Part of a stick-slip drive: a piezo stack shears two jaws past each other to turn a screw. Datum: the screw axis, x toward the tail.
- Screw: stainless, 1/4-80. The jaws grip it from opposite sides, y + and −.
- Stack: 5 ±0.1 mm long, 2 × 3 mm in section, lying along x and cemented in. It strokes 3.6 µm and must stay compressed, with about 80 N.
- A spring presses each jaw with 35 N at x 0.8, y ±4.2, through a hooked tip 10 mm wide.
- The jaws must follow 0.03 mm of wear without bending the stack.
- Rubber cheeks, 9.4 mm apart when free, hold the tail between x 18.4 and 20.8 against turning.
- Room: 12.4 mm wide, to x 22.6, 9.7 mm high; the stack's two thin wires pass on the y + side, at x 12 to 14.
- 1,200 a year.

One piece of brass does three jobs: thread, hinge and preload spring. The blank is milled, 9.8 mm wide and 7 mm thick, giving 22 turns of thread. That width squeezes the rubber cheeks by 0.2 mm a side and leaves 1.3 mm beside the frame for wires. The slits are wire-eroded straight through.

A 0.6 mm slit parts the two jaws and crosses the stack's window diagonally, so each end of the stack pushes on a different jaw. They stay joined at the tail by a flexure 1.4 mm thick. Held stretched by 0.05 mm while the cement cures, it should press the stack with about 80 N, to be tested. The window is 5.1 mm long for the longest stack, and filled epoxy takes up the rest.

One jaw hangs on a leaf 0.4 mm thick, stiff along the stack's push but soft across it, so it follows wear. A 4.4 mm mouth leaves thread only on opposite sides. Two 1.2 mm holes take the stretching jig.

CAD program (FreeCAD, mm):

```python
"""Jaw frame. The stack shears the two threaded jaws: slowly to turn the screw, quickly to slip back on it."""

import math

import FreeCAD as App
import Part
from FreeCAD import Vector

SCREW_D = 6.35
FRAME_W = 9.8
FRAME_TAIL = 21.8
FRAME_T = 7
MOUTH = 4.4
FRAME_SLIT, FLEXURE, STRETCH_D, STRETCH_X = 0.6, 1.4, 1.2, (7.4, 17.4)
FLEXURE_X = FRAME_TAIL - FLEXURE - FRAME_SLIT / 2
LEAF_X, LEAF_Y, LEAF_T = (3.4, 8.8), 2.8, 0.4  # one jaw hangs on a leaf, so that it follows the screw and spares the stack
SLIT_PATH = [(-FRAME_W / 2, 0), (0, 0), (LEAF_X[0], 1.4), (LEAF_X[0], LEAF_Y), (LEAF_X[1], LEAF_Y),
             (15.8, -2.6), (FLEXURE_X, -2.6), (FLEXURE_X, 3)]
PIEZO_X = 12.4
PIEZO_L = 5
WINDOW_L, WINDOW_H = PIEZO_L + 0.1, 4  # takes the longest stack; filled epoxy makes up the rest
CLIP_T = 0.4
CLIP_R = 5.4
CLIP_ARC = 64
CLIP_FLAT, HOOK_R, HOOK_ARC, HOOK_L, HOOK_BITE = 0.5, 1.6, 71, 0.9, 0.2

UP = Vector(0, 0, 1)


def polar(r, angle):
    a = math.radians(angle)
    return Vector(r * math.cos(a), r * math.sin(a), 0)


def hook_tip():
    """The inner corner of the tip of the clamp spring's hook."""
    back = 180 - CLIP_ARC
    hook = back - HOOK_ARC
    flat_end = polar(CLIP_R + CLIP_T / 2, back) + polar(CLIP_FLAT, back - 90)
    hook_centre = flat_end - polar(HOOK_R + CLIP_T / 2, back)
    return hook_centre + polar(HOOK_R, hook) + polar(HOOK_L, hook - 90)


def frame_slit():
    """Leaves two jaws, joined by the flexure at the tail."""
    path = Part.makePolygon([Vector(x, y, 0) for x, y in SLIT_PATH])
    return Part.Face(path.makeOffset2D(FRAME_SLIT / 2)).extrude(UP * FRAME_T)


def frame_gaps():
    """A vee on each jaw for the spring, the mouth, and the notch behind the leaf."""
    corner = hook_tip() + polar(HOOK_BITE, 45) - polar(HOOK_BITE / 2, 135)
    right, left = polar(HOOK_R, 45), polar(HOOK_R, 135)
    outline = Part.makePolygon([corner, corner + right, corner + right + left, corner + left, corner])
    vee = Part.Face(outline).extrude(UP * FRAME_T)
    mouth = Part.makeBox(FRAME_W, MOUTH, FRAME_T,
                         Vector(LEAF_X[0] + FRAME_SLIT / 2 - FRAME_W, -MOUTH / 2, 0))
    notch = Part.makeBox(LEAF_X[1] - LEAF_X[0] + FRAME_SLIT, 2, FRAME_T,
                         Vector(LEAF_X[0] - FRAME_SLIT / 2, LEAF_Y + FRAME_SLIT / 2 + LEAF_T, 0))
    notch = notch.makeFillet(FRAME_SLIT / 2, [e for e in notch.Edges if e.BoundBox.ZLength > FRAME_T / 2])
    return [vee, vee.mirror(Vector(0, 0, 0), Vector(0, 1, 0)), mouth, notch]


frame = Part.makeBox(FRAME_TAIL, FRAME_W, FRAME_T, Vector(0, -FRAME_W / 2, 0))
frame = frame.fuse(Part.makeCylinder(FRAME_W / 2, FRAME_T)).removeSplitter()
screw_hole = Part.makeCylinder(SCREW_D / 2, FRAME_T)
stretch_holes = [Part.makeCylinder(STRETCH_D / 2, FRAME_T, Vector(x, 0, 0)) for x in STRETCH_X]
window = Part.makeBox(WINDOW_L, FRAME_W, WINDOW_H,
                      Vector(PIEZO_X - WINDOW_L / 2, -FRAME_W / 2, (FRAME_T - WINDOW_H) / 2))

result = frame.cut([frame_slit(), *frame_gaps(), screw_hole, *stretch_holes, window]).removeSplitter()
Part.show(result)
```
